When a small boat casts off its anchor line, a float marks the line so that it can be picked up again.

- Line: 6 mm braided. It runs through the float, back round the outside and through again, so that it grips when taut and can be shifted by hand when slack. Both passes share one hole.
- Lift: at least 2 N in fresh water, even after a crack or cut.
- The line must not be bent sharply over the ends or cut into them.
- Easy to see on the water.
- Sun, salt water, and knocks against a hull.
- 20,000 a year, at low cost.

A hollow shell could leak, so the float is solid closed-cell EVA foam, in yellow. It is a barrel 120 mm long and 70 mm across, with about 330 cm³ of foam. At roughly 0.2 g/cm³ it lifts 0.33 × 9.81 × 0.8 = 2.6 N. At 60 mm across and the same length, it would give only 1.8 N.

The bore is 16 mm at its narrowest: two passes of line take 12 mm, and the rest lets the line be pulled through by hand. The outer ends are rounded to 12 mm radius, twice the line's diameter, and the bore's mouths to 3 mm.

The foam is pressed in a mould that parts round the middle, where the barrel is widest. Each half carries half of the core pin, so the bore widens by 1.2 degrees a side toward both ends and the pins draw out. A ridge 0.5 mm high marks the parting line.

The model, in CadQuery:

```python
"""Float."""

from math import radians, tan
import cadquery as cq

DRAFT = 1.2
FLOAT_L, FLOAT_D, FLOAT_END_D, FLOAT_END_R, SEAM = 120, 70, 48, 12, 0.5
FLOAT_BORE = 16  # takes two passes of line


def slope(angle):
    return tan(radians(angle))


r, end = FLOAT_D / 2, FLOAT_L / 2
bore_end = FLOAT_BORE / 2 + end * slope(DRAFT)
side = cq.Edge.makeTangentArc(
    cq.Vector(r - SEAM, SEAM, 0),
    cq.Vector(-slope(DRAFT), 1, 0),
    cq.Vector(FLOAT_END_D / 2, end, 0),
)
half = (
    cq.Sketch()
    .segment((FLOAT_END_D / 2, end), (bore_end, end))
    .segment((bore_end, end), (FLOAT_BORE / 2, 0))
    .segment((FLOAT_BORE / 2, 0), (r, 0))
    .segment((r, 0), (r - SEAM, SEAM))
    .edge(side)
    .assemble()
    .vertices(cq.selectors.NearestToPointSelector((FLOAT_END_D / 2, end, 0)))
    .fillet(FLOAT_END_R)
    .reset()
    .vertices(cq.selectors.NearestToPointSelector((bore_end, end, 0)))
    .fillet(3)
    .reset()
)
barrel = (
    cq.Workplane("XZ")
    .placeSketch(half)
    .revolve(360, (0, 0, 0), (0, 1, 0))
    .mirror("XY", union=True)
)

result = barrel
```
